The shoe is the last link between a printing machine and its rubber pad: the pad's back slides in from the front and is clamped, and the shoe itself turns on a stem to align the print. The pad's back has a 60° dovetail, 26 mm at the neck and 7 high, with flat shoulders beside it; the stem's spigot is 11.96 in diameter and 12 long, and has a 7 wide groove centred 6 below the shoe's top. The middle of the print lies 5 behind the stem's axis. Shoes stand side by side at a pitch of 130, are set from their right side, and press with up to 1,180 N among ink and solvent. At four to a machine, 800 are made a year.

Two fits at right angles in one small block call for milling. I use 6061-T6, tumbled and anodised against the ink.

The block is 74 x 70 and 21 high. It reaches 32 to the front of the stem's axis and 42 to the back, which centres it over the print. The dovetail groove runs from front to back with 0.06 of play at each flank. It is 7.5 deep for a 7 mm tail, so the tail never bottoms and the pad's flat shoulders carry the force on the shoe's underside.

Above the groove 13.5 mm is left. That houses the whole spigot in a 12 mm bore and still has room for an M6 thread, 6 below the top, that meets the spigot's groove. A second screw, M4, bears on the dovetail's flank and clamps the pad. Both come in from the right, so all the setting is done from one side. A width of 70 leaves 60 between neighbouring shoes for the keys.

The part in CadQuery (millimetres):

```python
"""Pad shoe. A pad's backing slides into its dovetail.

The origin lies on the stem's axis, 57 above the shoe's top; x runs to the back, y to the left and z up.
"""

import math
import cadquery as cq

LEAD_IN = 0.5
FLANK = math.tan(math.radians(30))  # all dovetails are of 60 degrees
SLIDE_PLAY = 0.06  # at each flank


def dovetail(middle, root, crest, neck, play=0):
    """Section of a dovetail: neck wide at the level root, wider at the level crest."""
    narrow = neck / 2 + play
    wide = narrow + abs(crest - root) * FLANK
    return [(middle - narrow, root), (middle + narrow, root), (middle + wide, crest), (middle - wide, crest)]


TAIL, LOCK_LEVEL = 7, 3.8  # height of the small dovetails, and of their lock screws
HOLDER_NECK = 26
SHOE_Z = (-78, -57)
SHOE_X = (-32, 42)
SHOE_HALF = 35
SPIGOT_D = 12

length = SHOE_X[1] - SHOE_X[0]
ceiling = SHOE_Z[0] + TAIL + 0.5
depth = SHOE_Z[1] - ceiling

shoe = cq.Workplane("XY", origin=(SHOE_X[0], -SHOE_HALF, SHOE_Z[0])).box(
    length, 2 * SHOE_HALF, SHOE_Z[1] - SHOE_Z[0], centered=False
)

groove = (
    cq.Workplane("YZ", origin=(SHOE_X[0], 0, 0))
    .polyline(dovetail(0, SHOE_Z[0], ceiling, HOLDER_NECK, SLIDE_PLAY))
    .close()
    .extrude(length)
)

# A reamed or bored hole with lead-ins
seat = (
    cq.Workplane("XZ", origin=(0, 0, SHOE_Z[1]))
    .polyline([
        (0, 0),
        (SPIGOT_D / 2 + LEAD_IN, 0),
        (SPIGOT_D / 2, -LEAD_IN),
        (SPIGOT_D / 2, LEAD_IN - depth),
        (SPIGOT_D / 2 + LEAD_IN, -depth),
        (0, -depth),
    ])
    .close()
    .revolve(360, (0, 0, 0), (0, 1, 0))
)

# Threads at their major diameters, for the set screws of the shoe (M6) and of the pad (M4)
shoe_lock = cq.Workplane("XZ", origin=(0, -SHOE_HALF, SHOE_Z[1] - 6)).circle(6 / 2).extrude(-SHOE_HALF)
pad_lock = (
    cq.Workplane("XZ", origin=(18, -SHOE_HALF, SHOE_Z[0] + LOCK_LEVEL))
    .circle(4 / 2)
    .extrude(-(SHOE_HALF - 5))
)

result = shoe.cut(groove).cut(seat).cut(shoe_lock).cut(pad_lock)
```
